Plastic covers on a robot are screwed to steel tabs. Formed plastic varies in thickness, and hard against steel it would buzz whenever the robot moves. A soft piece between them should cure both.

- The smallest tabs are 44 mm wide. Their flat part is 24 mm high, and the screw line lies 14 mm from the bend.
- Two M4 screws pass through, 26 mm apart, centred on the tab's width. The seam between two covers runs midway between them, so each cover has one screw.
- The gap between tab and cover is 2.7 mm nominal, and the piece must still touch when the gap is 0.2 mm wider.
- Two of the twelve in each robot only prop a cover and have no screws.
- It stays on the tab when the cover is off.
- Pushes up to 100 N; indoor use for years.
- 3,600 a year.

At 3 mm thick the pad is squeezed 0.3 mm in the nominal gap, so it still presses when the gap grows by 0.2 mm. That leaves only 0.1 mm in hand, and sheet sold as 3 mm can be 0.3 mm thin: a pad without screws would then miss the cover by 0.2 mm. So the sheet is measured before it is cut, and must be at least 2.95 mm thick. A cover at the seam bears on half the pad: a 100 N push on about 310 mm² is 0.32 MPa, which rubber carries easily.

EPDM ages well and damps the buzz. A steel-rule die cuts the sheet, outline and holes together, which suits a few thousand small flat pieces.

The pad measures 42 x 16 mm with 3 mm corners. It stays 1 mm inside the tab's sides, and centred on the screw line it begins 6 mm from the bend, on flat metal. The two 5 mm holes leave 0.5 mm round each screw, so the thread doesn't drag the rubber as it turns. The same pad, bonded on, also serves as the prop; its holes do no harm there.

CAD program (build123d, mm):

```python
"""Cover pad."""

from build123d import *

PAD = (42, 16)
PAD_R = 3
PAD_T = 3
PAD_HOLES = 26
PAD_BORE = 5
PAD_SCREWS = [(-PAD_HOLES / 2, 0), (PAD_HOLES / 2, 0)]


def holes(points, diameter):
    """Round openings in the sketch in hand."""
    add([Pos(*point) * Face(Wire.make_circle(diameter / 2)) for point in points], mode=Mode.SUBTRACT)


with BuildPart() as pad:
    with BuildSketch():
        RectangleRounded(*PAD, PAD_R)
        holes(PAD_SCREWS, PAD_BORE)
    extrude(amount=PAD_T)

result = pad.part
```
